When a robot is lifted, its sprung wheel drives drop. A soft stop has to end that fall.
- Datum: the top of a steel washer, 30 mm across, fixed at the lower end of an upright 12 mm rod.
- A steel arm, 34 mm wide, has a 17 mm hole through which the rod passes. In normal running its underside is 12 mm above the washer.
- The arm swings about a pivot 120 mm from the rod, and may fall 3°. The stop should touch only at the end of this.
- Load at the stop: about 320 N, from spring and drive together.
- It must stay on the rod by itself while the washer is put on from below.
- Dry indoor use with floor dust; 400 a year.

A rubber ring on the washer is enough. Its thickness follows from the swing: at the ring's far edge, 135 mm from the pivot, the arm falls 135 × sin 3° = 7 mm, and 12 − 7 leaves 5 mm.

The outside diameter is 30 mm, so the washer backs the ring fully. Round the arm's 17 mm hole that leaves 480 mm² of contact, and 320 N presses with about 0.7 MPa once the ring has bedded in. The bore is 11.6 mm, 0.4 mm under the rod, and grips it during assembly. EPDM ages slowly. The ring is cut from 5 mm sheet by laser, without a mould.

The part in FreeCAD (millimetres):

```python
"""Rebound pad. Ends the rocker's fall, and keeps the spring under load when the robot is lifted."""

import FreeCAD as App
import Part
from FreeCAD import Vector

ROD_D = 12
REBOUND = (30, 5)


def ring(bore, d, height):
    return Part.makeCylinder(d / 2, height).cut(Part.makeCylinder(bore / 2, height))


result = ring(ROD_D - 0.4, *REBOUND)
Part.show(result)
```
